Each rented robot must carry its ratings and serial number where an inspector can read them, on the left side of its base. The spot is flat and painted. Four M2.5 threads are there, 36 mm apart across and 64 mm up, and the base's rear edge is 28 mm from their centre. The button heads are 4.75 mm across.

The text needs a clear field of 30 × 55 mm. The base is wiped with wet, oily cloths and slides in and out of transport crates, so nothing may peel off or catch a sleeve. If the base is repainted, the same marker goes back on. We need 400 a year.

Crates and oily cloths would lift a glued label, so this is a screwed metal one: 1 mm 5052 aluminium, cut by laser and tumbled to take the burr off its edges. It stays bare, as the alloy stands up to wet cloths by itself.

The size follows from the screws. At 44 × 72 mm there are 4 mm of metal from each hole's centre to the edge, so the button heads lie wholly on the plate, and the rear edge of the base is still 6 mm away. Between the heads a field of 31 × 59 mm stays free for the text.

The holes are 2.9 mm, loose enough for threads tapped in a casting. Corners have a 3 mm radius, so they don't catch.

The part in CadQuery (millimetres):

```python
"""Rating plate."""

import cadquery as cq

CLEAR = {2: 2.4, 2.5: 2.9, 3: 3.4, 4: 4.5, 5: 5.5, 6: 6.6, 10: 11}
RATING_PLATE = (44, 72, 1)
RATING_SCREWS = (36, 64)

result = (
    cq.Workplane("XY")
    .box(*RATING_PLATE, centered=(True, True, False))
    .edges("|Z")
    .fillet(3)
    .faces(">Z")
    .workplane(origin=(0, 0, 0))
    .rarray(*RATING_SCREWS, 2, 2)
    .hole(CLEAR[2.5])
)
```
